A copper jaw grips a 5 mm busbar, but copper slowly loses its spring when warm. Add something that keeps a light pressure on both legs of the jaw. Each unit has four jaws: 12,000 a year.

Measure depth from the jaw's mounting face, in mm. The jaw is 36 high. Press on its two legs at depth 37: their outer faces are 9.0 apart there at rest, and the busbar moves each out by up to 1. Behind depth 31 the legs flare to a base 28 wide. A plastic shroud surrounds the jaw. At depth 37 it leaves 3.9 beyond the jaw's upper and lower edges. The busbar stands upright and runs on past the jaw above and below, through slots in the shroud; its edge may reach in to depth 17, and nothing may cross its way in front of that.

It must go on by hand from above or below, after the jaw is bolted down, and stay on by itself.

Only 3.9 mm is free past the jaw's edge, and a clip of 2 mm spring wire can turn round within that.

Two straight prongs, 27 mm long, lie along the outer faces of the legs at depth 37. As the legs open them they splay a little towards their free ends, so they press mainly near the clip's closed end, not evenly over the 36 mm height. Unloaded, they stand 8.4 mm apart inside. The legs measure 9.0 mm there, so the clip already grips with no busbar in place, and that holds it on.

At one end both prongs turn through a 5 mm radius, run 13 mm back towards the jaw's base, and join in a half circle. Its near side crosses at depth 14.8, 2.2 mm behind the middle of the busbar's edge; the edge's corners come closer to the curve and clear it by 1.0 mm. This long path lets the wire twist as well as bend, so it follows the busbar's extra 1 mm softly. Since only one end is closed, the clip slides on from above or below.

It is bent from wire and phosphated.

The part in build123d (millimetres):

```python
"""Plug jaw spring. y = 0 is the jaw's mounting face and depth runs to -Y.
z = 0 sits 2 mm from the jaw's middle, towards the clip's closed end."""

from build123d import *

PLAY = 0.3
JAW_T = 3
JAW_WIRE = 2
PLUG_GAP = 3
CLIP_Y, CLIP_PRONG, CLIP_LEG, CLIP_R = -37, 27, 13, 5


def discs(places, diameter, mode=Mode.ADD):
    with Locations(*places):
        Circle(diameter / 2, mode=mode)


def clip_span(gap):
    return (gap + JAW_WIRE) / 2 + JAW_T - PLAY


gap = PLUG_GAP

span, top = clip_span(gap), CLIP_PRONG / 2 + CLIP_R
knee = CLIP_Y + CLIP_R + CLIP_LEG
with BuildPart() as clip:
    with BuildLine():
        for x in (span, -span):
            FilletPolyline((x, CLIP_Y, -CLIP_PRONG / 2), (x, CLIP_Y, top), (x, knee, top), radius=CLIP_R)
        ThreePointArc((span, knee, top), (0, knee + span, top), (-span, knee, top))
    with BuildSketch(Plane.XY.offset(-CLIP_PRONG / 2)):
        discs([(span, CLIP_Y)], JAW_WIRE)
    sweep()

result = clip.part
```
